- A spring that makes a drone's folding arm click shut and open, and holds it against its stop in both places.
- Datum: the arm's fold axis. The arm turns there on an ABS barrel, 11 mm across and 7 mm high.
- The barrel has two notches, 1 mm deep, with flanks at 55° and a floor 0.6 mm wide.
- The body offers two support faces, 8.1 mm from the axis, with 20 mm free between them. The pocket is 22.2 mm long and 7.2 mm high, and is closed by the next body part.
- Torque to leave a notch: 37 to 150 mN m (0.5 to 2 N at the rotor, 75 mm out).
- The arm is lowered in along its axis, folded, after the spring is in place; a notch then faces the spring.
- Kept folded or open for months; sand and damp possible.
- 800,000 a year, dropped in by hand.

A spring that stays loaded for months should be little strained at rest. Acetal suits that: it is springy, slides well on ABS and moulds in one shot, so no metal clip is needed.

The leaf is a plain beam, 22 x 6.9 x 1.1 mm, lying loose on the two supports. Its bump stands 3.45 mm from the back face, while the barrel is only 2.6 mm away. The barrel therefore bends it 0.85 mm, a strain of 6 × 1.1 × 0.85/20² = 1.4 %. In a notch 0.4 mm remains, less than half of that, and the bump still presses on one flank.

With about 12.4 N/mm, the leaf is bent 0.68 mm and pushes 8.4 N as the bump leaves the flank. That gives 66 mN m without friction and about 105 with a coefficient of 0.2, inside the range.

The bump has a 0.4 mm tip radius and runs across the leaf's height. Both its ends slope, to let the barrel slide past as the arm is lowered. The slopes start 2.4 mm from the back face, because beside the bump the notch's flank comes as near as 2.7 mm, and the plain barrel 2.6 mm. Slopes that started at 2.85 mm would leave 0.15 mm of square end in the flank's way, and the barrel's lower edge would land on it. Between the slopes the bump's tip is still 4.9 mm long.

CAD program (build123d, mm):

```python
"""Detent leaf. It lies flat; the bump stands up across its middle, with a lead-in at both ends.

The origin is the middle of its back face, 8.1 from the arm's fold axis; z points to that axis, and y runs along it.
"""

import math
from types import SimpleNamespace
from build123d import *

PLAY = 0.1  # between mouldings that move, a side
BARREL_R = 5.5
LEAF_X, LEAF_T, LEAF_SPAN, LEAF_END, LEAF_H = 16.9, 1.1, 20, 1, 6.9
BUMP_R, BUMP_CATCH, BUMP_PRELOAD = 0.4, 0.45, 0.4  # it lies BUMP_CATCH deep in the notch, and is bent BUMP_PRELOAD there
FRONT = SimpleNamespace(hinge=(25, -17.5), heading=0, opens=125, level=28, pivot=(74.5, -6), keel=1.4, root=3.3, step=(53.5, 59), inner=(46, 20),
                        outer=(64.3, 14), trunnions=(2.3, 5), leg=True)
UP = (Align.CENTER, Align.CENTER, Align.MIN)


def outline(corners):
    """A face from its corners, (x, y) or (x, y, radius), anticlockwise."""
    turns = []
    for before, corner, after in zip([corners[-1], *corners], corners, [*corners[1:], corners[0]]):
        p, radius = Vector(corner[:2]), corner[2] if len(corner) > 2 else 0
        u, v = (Vector(before[:2]) - p).normalized(), (Vector(after[:2]) - p).normalized()
        reach = radius / math.tan(math.radians(u.get_angle(v)) / 2) if radius else 0
        turns.append((p + u * reach, -u, p + v * reach))
    return joined(turns)


def joined(turns):
    """A face from arcs (start, heading, end), with a straight line from each to the next."""
    edges = []
    for (start, heading, end), (following, _, _) in zip(turns, [*turns[1:], turns[0]]):
        if (end - start).length > 1e-6:
            edges.append(Edge.make_tangent_arc(start, heading, end))
        edges.append(Edge.make_line(end, following))
    return Face(Wire(edges))


def tangent(a, b):
    """The straight run of a belt from circle a to circle b, each (x, y, radius); a negative radius lies outside the belt."""
    span = Vector(b[:2]) - Vector(a[:2])
    angle = math.atan2(span.Y, span.X) - math.asin((b[2] - a[2]) / span.length)
    left = Vector(-math.sin(angle), math.cos(angle))
    return Vector(a[:2]) - left * a[2], Vector(b[:2]) - left * b[2]


def belt(circles):
    """The face inside a belt laid anticlockwise round circles."""
    runs = [tangent(a, b) for a, b in zip(circles, [*circles[1:], circles[0]])]
    return joined([(end, end - start, following) for (start, end), (following, _) in zip([runs[-1], *runs], runs)])


def whole(half):
    """The corners of a symmetric outline from those of its +x half."""
    return [*half, *[(-c[0], *c[1:]) for c in reversed(half) if c[0]]]


def across(face, plane, reach=60):
    """A side view drawn through to both sides of its plane."""
    return Solid.extrude(plane.offset(-reach) * face, plane.z_dir * 2 * reach)


tip = FRONT.hinge[0] - BARREL_R + BUMP_CATCH + BUMP_PRELOAD - LEAF_X
slope_foot = FRONT.hinge[0] - BARREL_R - LEAF_X - 2 * PLAY  # the lead-ins start short of the plain barrel, so that its lower edge meets a slope
with BuildPart() as leaf:
    with BuildSketch(Plane.XZ):
        add(belt([(-0.8, LEAF_T / 2, 0), (0.8, LEAF_T / 2, 0), (0, tip - BUMP_R, BUMP_R)]))
    extrude(amount=LEAF_H / 2, both=True)
    side = whole([(LEAF_H / 2, 0), (LEAF_H / 2, LEAF_T), (LEAF_H / 2 - PLAY, slope_foot), (LEAF_H / 2 - 1.1, tip + PLAY)])
    add(across(outline(side), Plane.YZ), mode=Mode.INTERSECT)
    Box(LEAF_SPAN + 2 * LEAF_END, LEAF_H, LEAF_T, align=UP)

result = leaf.part
```
